A tray rests on two steel rails and must lock to them at the front when it is pushed back, then come free by hand. This piece does that at the left corner, fixed under the tray.

Datum: the left rail's inner side (x 0, positive toward the tray's middle), the rail's front end (y 0, positive backward) and the floor's underside (z 0).
- The floor is 12 mm MDF. Nothing may hang below z -13.
- The tray's front wall is at y -1.
- The rail's side is 1.2 mm thick, with a window from y 28 to 38, z -12.3 to -6.3.
- The tray slides backward along the rail to engage.
- Pulling the tray forward puts up to 100 N on the lock, which must not slip out.
- Fingers reach it from below, without tools, and must not be able to overbend it.
- Indoor use; 20,000 a year.

A spring catch, a lever and a mounting pad can be one moulding, so I use PA6-GF30, which is stiff and still springs a little.

The arm is 3 mm thick and 12 mm high. It is rooted at y 72 and points forward along the rail. Its barb reaches 2.2 mm into the window, with a square face to the front and a long ramp to the back, so pushing the tray back bends the arm aside and the barb drops in. The strain is 1.5 × 3 × 2.2 / 42² = 0.6%. A forward pull pushes the barb back along the arm, off its centre line, and so turns it deeper into the window.

In front of the barb the arm turns off at 45° into a 16 mm lever for the finger. A fence on the pad stops the lever after about 5 mm.

The pad is 3 mm thick and takes two countersunk 3 × 12 mm screws, which leaves 9 mm of screw in the 12 mm floor.

The model, in CadQuery:

```python
"""Left clip. A pawl that points forward, so that a pull on the tray presses its barb into the drawer rail's window."""

from math import atan2, cos, radians, sin, tan
import cadquery as cq

GAP = 0.2  # running clearance of mouldings
DRAFT = 1
TRAY_Z = 19
RECESS = 13
FLOOR_Z = TRAY_Z + RECESS
WINDOW_Y, WINDOW_L, WINDOW_Z, WINDOW_H = 28, 10, 22.7, 6
CLIP_W = 30
CLIP_T = 3
CLIP_R = 4
FENCE_X = 19
FENCE_Y = 8
ARM_T, ARM_RELIEF, ROOT_L, LEAD_IN = 3, 1, 18, 2
ARM_X, ARM_ROOT, KNEE_Y = (GAP + ARM_T) / 2, WINDOW_Y + 44, WINDOW_Y - 2
LEVER_L = 16
LEVER_ANGLE = 45
BARB, BARB_H, BARB_LAND, BARB_PLAY = 2.2, WINDOW_H - 1, 2, 0.8
CLIP_SCREWS = ((12, ARM_ROOT + 8), (24.5, 20))
SCREW_D = 3
SCREW_HOLE_D = 3.4


def across(point, r, angle):
    """The point at a distance r to the left of another, square to a strip that leans by an angle."""
    return (point[0] - r * cos(angle), point[1] - r * sin(angle))


catch, rear, barb_z = WINDOW_Y + BARB_PLAY, ARM_ROOT + ROOT_L, WINDOW_Z - FLOOR_Z - BARB_H / 2
lever = radians(LEVER_ANGLE)
tip = (ARM_X + LEVER_L * sin(lever), KNEE_Y - LEVER_L * cos(lever))
tail = -atan2(LEAD_IN, 3 * LEAD_IN)
end = (ARM_X + LEAD_IN, rear)

# centres of the arm's two bends
half, bend_r = ARM_T / 2, 1.5 * ARM_T
inner, outer = bend_r - half, bend_r + half
knee = (ARM_X + bend_r, KNEE_Y + bend_r * tan(lever / 2))
kink = (ARM_X + bend_r, rear - 3 * LEAD_IN + bend_r * tan(tail / 2))

pad = (
    cq.Workplane("XY")
    .moveTo(ARM_X, ARM_ROOT)
    .lineTo(FENCE_X - CLIP_R, ARM_ROOT)
    .tangentArcPoint((FENCE_X, ARM_ROOT - CLIP_R), relative=False)
    .lineTo(FENCE_X, FENCE_Y)  # the fence stops the release lever
    .lineTo(CLIP_W, FENCE_Y)
    .lineTo(CLIP_W, rear - ARM_T / 2)
    .lineTo(ARM_X, rear - ARM_T / 2)
    .close()
    .extrude(-CLIP_T)
)

arm = (
    cq.Workplane("XY", origin=(0, 0, -ARM_RELIEF))
    .moveTo(*across(tip, half, lever))
    .lineTo(*across(knee, outer, lever))
    .tangentArcPoint((ARM_X - half, knee[1]), relative=False)
    .lineTo(ARM_X - half, kink[1])
    .tangentArcPoint(across(kink, outer, tail), relative=False)
    .lineTo(*across(end, half, tail))
    .lineTo(*across(end, -half, tail))
    .lineTo(*across(kink, inner, tail))
    .tangentArcPoint((ARM_X + half, kink[1]), relative=False)
    .lineTo(ARM_X + half, knee[1])
    .tangentArcPoint(across(knee, inner, lever), relative=False)
    .lineTo(*across(tip, -half, lever))
    .close()
    .extrude(ARM_RELIEF - RECESS, taper=DRAFT / 2)
)

# square to the front, a lead-in to the back
barb = (
    cq.Workplane("XY", origin=(0, 0, barb_z))
    .polyline([(ARM_X, catch), (ARM_X, WINDOW_Y + WINDOW_L), (-BARB, catch + BARB_LAND), (-BARB, catch)])
    .close()
    .extrude(BARB_H)
)

part = pad.union(arm).union(barb)

# the screws enter from below, where the workplane's x runs along y
result = (
    part.copyWorkplane(cq.Workplane("YX", origin=(0, 0, -CLIP_T)))
    .pushPoints([(y, x) for x, y in CLIP_SCREWS])
    .cskHole(SCREW_HOLE_D, 2 * SCREW_D, 90)
)
```
